- Smallest gear of a building kit: module 1, 20 teeth, meshing with its fellows on parallel axles and at right angles.
- In a toy helicopter it sits on the rotor axle and carries the blades on its upper face.
- Axle: cross-shaped, 7.5 mm over arms 2 mm thick. A child slides the gear on with about 20 N, and it must stay put.
- Datum: top of the axle's collar, 8.5 mm across, on which the gear rests. The sleeve below the collar is at z -2.3.
- Blades: two flat strips 10 mm wide lie on top. The axle leaves at most 8.9 mm for the gear above the datum.
- Pins 8.2 mm thick hang down 20 mm from the axis.
- 40,000 a year, up to 60 °C.

Twenty teeth of module 1 with a low addendum make 21.6 mm over the teeth, well inside the hanging pins. The gear is 7.4 mm thick. The teeth run on over a bevel on the lower side, so that it also meshes at right angles. The other side is flat for the blades.

A recess 1.2 mm deep takes the collar, which leaves 6.2 mm above the datum and 1.1 mm to the sleeve.

A plain cross bore would be loose or jam with small moulding errors. So each slot lies between thin bands, slit from the back into eight leaves 3.4 mm high. A ramped pad on each leaf narrows the slot to 1.84 mm for the 2 mm arm, and the leaf gives way.

It is moulded in ABS. The half that forms the flat back also forms windows and slits, so no slide is needed. A groove between hub and rim avoids a thick ring.

The model, in build123d:

```python
"""Red gear, drawn upside down: its flat back is on z = 0, bevel and recess are on top, and the floor of the recess, at z = 6.2, rests on the axle's collar.
The windows in the hub are blind."""

from math import acos, cos, degrees, pi, radians, sin, tan
from build123d import *

CROSS_PLAY = 0.06
HUB_GRIP = 0.16
PAD_RADIUS, PAD_WIDTH, PAD_RAMP, PAD_CREST = 2.6, 0.8, 0.8, 0.6
DRAFT = 0.5
CROSS, CROSS_ARM, CROSS_BLEND = 7.5, 2, 0.6
KIT_MODULE, KIT_ADDENDUM, KIT_BACKLASH = 1, 0.8, 0.3
RED_TEETH = 20
GEAR_WIDTH, BEVEL_HEIGHT, BEVEL_RUN = 7.4, 2.8, 5
CROWN_DROP, CROWN_RUN = 0.6, 2.2  # where the bevel of the teeth flattens toward the land
DISH_DEPTH = 2.2
RED_DISH, RED_DISH_DEPTH, RED_DISH_FILLET = 10, 1.2, 0.4
GEAR_WEB, GEAR_RIM = 1.8, 1.6  # hollow back
HUB, HUB_WINDOW, HUB_RIB, HUB_BLEND = 13, 10.4, 1, 1
LEAF_HEIGHT, LEAF_SLIT = GEAR_WIDTH - DISH_DEPTH - GEAR_WEB, 1
CUT = Mode.SUBTRACT


def polar(radius, angle):
    return radius * cos(radians(angle)), radius * sin(radians(angle))


def turned(profile, plane=Plane.XY, mode=Mode.ADD):
    """Revolves a profile of (radius, height) about the plane's normal."""
    with BuildSketch(Plane(plane.origin, plane.x_dir, -plane.y_dir)) as section:
        Polygon(*profile, align=None)
    revolve(section.sketch, Axis(plane.origin, plane.z_dir), mode=mode)


def cross(span, arm, blend):
    """Four arms with rounded corners between them."""
    with BuildSketch() as section:
        Rectangle(span + 1, arm)
        Rectangle(arm, span + 1)
        Circle(span / 2, mode=Mode.INTERSECT)
        fillet(section.vertices().sort_by_distance((0, 0, 0))[:4], blend)
    return section.sketch


def cross_slots(span, floor, mouth):
    """Slots for the kit's cross axle, which open by their draft from one height to the other."""
    opening = 2 * abs(mouth - floor) * tan(radians(DRAFT))
    loft([Plane.XY.offset(z) * cross(span + more, CROSS_ARM + CROSS_PLAY + more, HUB_BLEND - more / 2) for z, more in ((floor, 0), (mouth, opening))], ruled=True, mode=CUT)


def grip_pads(slots, radius, grip, start, crest_from, crest_to, end):
    """A pad on both flanks of so many slots, with its crest between two heights and a ramp on to each end."""
    crest, flank = (CROSS_ARM - grip) / 2, CROSS_ARM / 2 + 0.1
    with BuildPart() as pair:
        with BuildSketch(Plane.YZ.offset(radius)):
            Polygon((flank + 0.2, start), (flank, start), (crest, crest_from), (crest, crest_to), (flank, end), (flank + 0.2, end), align=None)
        extrude(amount=PAD_WIDTH / 2, both=True)
        mirror(about=Plane.XZ)
    with PolarLocations(0, slots):
        add(pair.part)


def toothed(module, teeth, backlash, shift=0, addendum=1, inward=0, plane=Plane.XY):
    """An involute wheel of 20 degrees with a tooth on +x; inward slides the teeth toward the middle."""
    pitch, pressure = module * teeth / 2, radians(20)
    base = pitch * cos(pressure)
    root, tip = pitch + module * (shift - 1.25), pitch + module * (shift + addendum)
    start = max(root, base) if base - root > 0.1 * module else root

    def flank(radius, side):
        roll = acos(min(base / radius, 1))
        thickness = module * (pi / 2 + 2 * shift * tan(pressure)) - backlash / 2
        half = thickness / 2 / pitch + tan(pressure) - pressure - tan(roll) + roll
        return Vector(polar(radius - inward, side * degrees(half)))

    with BuildLine() as tooth:
        for side in (-1, 1):
            ThreePointArc(flank(start, side), flank((start + tip) / 2, side), flank(tip, side))
            if start > root:
                Line(flank(root, side), flank(start, side))
        Line(flank(tip, -1), flank(tip, 1))
        Line(flank(root, 1), flank(root, -1).rotate(Axis.Z, 360 / teeth))
    with BuildSketch(plane) as wheel:
        make_face([edge.rotate(Axis.Z, 360 * k / teeth) for k in range(teeth) for edge in tooth.edges()])
    return wheel.sketch


def land_radius(teeth):
    return KIT_MODULE * (teeth / 2 + KIT_ADDENDUM) - BEVEL_RUN


def bevelled_wheel(teeth):
    """Spur teeth that run on over the bevel, so that the gear also meshes at right angles."""
    spur = GEAR_WIDTH - BEVEL_HEIGHT
    taper = spur * tan(radians(DRAFT + 0.2))
    thinned = KIT_BACKLASH + 4 * taper
    levels = [(0, 0, KIT_BACKLASH), (spur, taper, thinned), (GEAR_WIDTH - CROWN_DROP, CROWN_RUN, thinned), (GEAR_WIDTH - 0.1, BEVEL_RUN - 0.3, thinned)]
    loft([toothed(KIT_MODULE, teeth, backlash, 0, KIT_ADDENDUM, inward, Plane.XY.offset(z)) for z, inward, backlash in levels], ruled=True)
    turned([(0, 0), (land_radius(teeth), 0), (land_radius(teeth) - taper, GEAR_WIDTH), (0, GEAR_WIDTH)])


def dish(radius, depth, blend):
    with BuildPart() as hollow:
        turned([(0, GEAR_WIDTH - depth), (radius - depth / 5, GEAR_WIDTH - depth), (radius, GEAR_WIDTH), (0, GEAR_WIDTH)])
        fillet(hollow.edges().group_by(Axis.Z)[0], blend)
    return hollow.part


def spring_hub(window_depth):
    """Slots for the kit's cross axle between four bands, with a window behind each band.
    From the back the bands are slit into eight spring leaves, and each leaf has a pad at its free corner."""
    for mouth in (0, GEAR_WIDTH):
        cross_slots(HUB_WINDOW, PAD_RAMP + PAD_CREST / 2, mouth)
    with BuildSketch() as windows:
        Circle(HUB_WINDOW / 2)
        add(cross(HUB, CROSS_ARM + 2 * HUB_RIB, CROSS_BLEND), mode=CUT)
    extrude(windows.sketch, window_depth, taper=DRAFT, mode=CUT)
    with BuildSketch() as slits:
        for turn in (45, -45):
            Rectangle(CROSS, LEAF_SLIT, rotation=turn)
    extrude(slits.sketch, LEAF_HEIGHT, taper=DRAFT, mode=CUT)
    grip_pads(4, PAD_RADIUS, HUB_GRIP, 0, PAD_RAMP, PAD_RAMP + PAD_CREST, 2 * PAD_RAMP + PAD_CREST)


def rim_radius(teeth):
    """Inside the rim of a hollow back."""
    return KIT_MODULE * (teeth / 2 - 1.25) - GEAR_RIM


rim, hub = rim_radius(RED_TEETH) + 0.3, HUB_WINDOW / 2 + HUB_RIB
with BuildPart() as gear:
    bevelled_wheel(RED_TEETH)
    add(dish(RED_DISH / 2, RED_DISH_DEPTH, RED_DISH_FILLET), mode=CUT)
    turned([(hub, 0), (rim, 0), (rim - 0.1, GEAR_WIDTH / 2), (hub + 0.1, GEAR_WIDTH / 2)], mode=CUT)
    spring_hub(GEAR_WIDTH - RED_DISH_DEPTH - GEAR_WEB)

result = gear.part
```
